A hydraulic brake on a lathe spindle needs its cylinder body. Oil at 60 bar arrives by an 8 mm hose from outside, through a G1/8 fitting, and drives two pistons at once.

Positions in mm: z from the mounting face toward the tail, u outward from the spindle axis, v across, with +v pointing mostly upward; straight up lies 30° from it, toward the spindle axis. The body sits on the caliper's bridge, which spans u 87 to 110 and has three M8 threads at u 96, v 0 and ±31. Beyond it the body overhangs toward the axis.

The pistons are 31.96 across and 14.5 long, at u 70.5, v ±18.5. With the brake open they rest on their floors and stand 1.5 out of the mounting face. Each carries an O-ring that must go in undamaged. Air must be able to leave at the highest point.

A flange of 104 diameter turns inside the body, and from z 20 another rotating part passes behind it. The caliper floats: in braking the body slides 0.5 toward the tail to draw the far lining onto the disc, and further as that lining wears. The lining stands 1.5 proud when new, and the return springs allow for 1 of wear. We need 400 a year.

Two pistons in one block need a shared oil supply. The cylinders, 32 across and 13 deep, are joined by an undercut at their floors. A 25 mm slot cutter goes in through each bore and moves sideways, so there is no cross drilling to plug. The port's 2.5 drilling enters beside it, and an M5 bleed screw meets the upper cylinder at its top.

The body is 18 thick, which leaves 2 to the rotating part with the brake open; the screw heads are sunk. With the brake on, 2 - 0.5 = 1.5 is left, and 0.5 once the far lining has worn by 1. It must be changed then: worn flush, by 1.5, it would let the body touch the rotating part. The pistons push with 9.65 kN, and at the bridge's edge this bends it with 9,650 x 16.5 / (82 x 18² / 6) = 36 MPa. The 5 mm floor, taken as one slot 32 wide, sees 6 x 32² / (2 x 5²) = 123 MPa.

A 107 throat clears the flange by 1.5 and leaves 3.4 of cylinder wall. Tapered mouths let the O-rings in. C45 flat bar carries all this; it is milled, fine bored and blackened.

CAD program (build123d, mm):

```python
"""Caliper body. x is u, y is v, and z = 0 is the mounting face.

Stations (_X) count along the spindle, with the mounting face at 399.
"""

from math import radians, tan
from build123d import *

PITCH = {4: 0.7, 5: 0.8, 6: 1, 8: 1.25, 10: 1.5, 12: 1.75}
CLEARANCE = {4: 4.5, 5: 5.5, 6: 6.6, 8: 9, 14: 16}
HEAD = {4: 7, 5: 8.5, 6: 10, 8: 13}
PORT_D = 9.73
PORT_PITCH = 0.907
PORT_DEPTH = 8.5
DISC_D = 168
TAIL_FLANGE_D = 104
CALIPER_X, CALIPER_END_X, CALIPER_HEAD_SINK = 399, 417, 10.5
CALIPER_INNER, CALIPER_R, CALIPER_HALF, CALIPER_FILLET, CALIPER_THROAT_D = 49.5, 110, 41, 5, TAIL_FLANGE_D + 3
BRIDGE_R = DISC_D / 2 + 3
EAR_INNER = 60
EAR_HALF = 79
STRAP_LUG = (38, 44)  # belongs to neighbouring parts; the body takes only the last corner of JAW_OUTLINE
CARRIER_OUTLINE = (STRAP_LUG, (EAR_INNER, EAR_HALF), (BRIDGE_R - 1, EAR_HALF))  # each outline is one half
JAW_OUTLINE = (*CARRIER_OUTLINE[:2], (94, EAR_HALF), (CALIPER_R, CALIPER_HALF))
BODY_OUTLINE = ((CALIPER_INNER, CALIPER_HALF), JAW_OUTLINE[-1])
CALIPER_SCREWS = [(96, v) for v in (-31, 0, 31)]
PISTON_R = 70.5  # the pistons' distance u; SPRINGS and GUIDES belong to neighbouring parts
PISTONS, LINKS, SPRINGS, GUIDES = ([(u, -v), (u, v)] for u, v in ((PISTON_R, 18.5), (PISTON_R, 8), (PISTON_R, 67.5), (75.5, 51)))
PISTON_BORE = 32
PISTON_END_X = 412
PISTON_LEAD_IN = 0.6
OIL_PORT, OIL_WAY_X, OIL_D = (-15.5, 408), 410.5, 2.5  # the port's place across the caliper, and its station
LINK_D, LINK_W = 25, 2  # undercuts at their floors join the two cylinders
BLEED_R, BLEED_X = 60, OIL_WAY_X  # meets the upper cylinder at its highest place
BLEED_THREAD = 5
BLEED_THREAD_L = 5
BLEED_D = 2
BLEED_DEPTH = 13
UP, DOWN = (Align.CENTER, Align.CENTER, Align.MIN), (Align.CENTER, Align.CENTER, Align.MAX)


def section(zero, *corners):
    """Half section of a round piece, from corners given as (diameter, station)."""
    with BuildSketch(Plane.XZ) as sketch:
        Polygon(*[(d / 2, x - zero) for d, x in corners], align=None)
    return sketch.sketch


def drilled(d, depth):
    """A blind hole below z = 0, with the drill's point."""
    with BuildPart() as hole:
        revolve(section(0, (0, 0), (d, 0), (d, -depth), (0, -depth - 0.3 * d)), Axis.Z)
    return hole.part


def tapped(d, depth, pitch=None):
    """A blind thread below z = 0; the core hole runs three pitches further."""
    pitch = pitch or PITCH[d]
    with BuildPart() as hole:
        add(drilled(round(d - pitch, 1), depth + 3 * pitch))
        Cylinder(d / 2, depth, align=DOWN)
    return hole.part


def sunk(d, sink, depth):
    """Counterbore and clearance hole for a cap screw, below z = 0."""
    with BuildPart() as hole:
        Cylinder((HEAD[d] + 1) / 2, sink, align=DOWN)
        Cylinder(CLEARANCE[d] / 2, depth, align=DOWN)
    return hole.part


def caliper_corners(half):
    """A caliper piece's corners, anticlockwise, from those of one half."""
    return [*[(u, -v) for u, v in half], *half[::-1]]


def caliper_outline(half):
    with BuildSketch() as outline:
        Polygon(*caliper_corners(half), align=None)
        fillet(outline.vertices(), CALIPER_FILLET)
        Circle(CALIPER_THROAT_D / 2, mode=Mode.SUBTRACT)
    return outline.sketch


OIL_MOUTH = Pos(CALIPER_R, OIL_PORT[0], OIL_PORT[1] - CALIPER_X) * Rot(0, 90, 0)
BLEED_MOUTH = Pos(BLEED_R, CALIPER_HALF, BLEED_X - CALIPER_X) * Rot(-90, 0, 0)

height, depth = CALIPER_END_X - CALIPER_X, PISTON_END_X - CALIPER_X
with BuildPart() as body:
    extrude(caliper_outline(BODY_OUTLINE), height)
    with Locations(*PISTONS):
        Cylinder(PISTON_BORE / 2, depth, align=UP, mode=Mode.SUBTRACT)
        Cone(PISTON_BORE / 2 + PISTON_LEAD_IN, PISTON_BORE / 2, PISTON_LEAD_IN / tan(radians(30)), align=UP, mode=Mode.SUBTRACT)
    with Locations((0, 0, depth)), Locations(*LINKS):
        Cylinder(LINK_D / 2, LINK_W, align=DOWN, mode=Mode.SUBTRACT)
    with Locations((0, 0, height)), Locations(*CALIPER_SCREWS):
        add(sunk(8, CALIPER_HEAD_SINK, height), mode=Mode.SUBTRACT)
    with Locations(OIL_MOUTH):
        Hole(round(PORT_D - PORT_PITCH, 1) / 2, PORT_DEPTH + 3 * PORT_PITCH)
        Hole(PORT_D / 2, PORT_DEPTH)
        with Locations((OIL_PORT[1] - OIL_WAY_X, 0)):
            Hole(OIL_D / 2, CALIPER_R - PISTON_R)
    with Locations(BLEED_MOUTH):
        add([tapped(BLEED_THREAD, BLEED_THREAD_L), drilled(BLEED_D, BLEED_DEPTH)], mode=Mode.SUBTRACT)

result = body.part
```
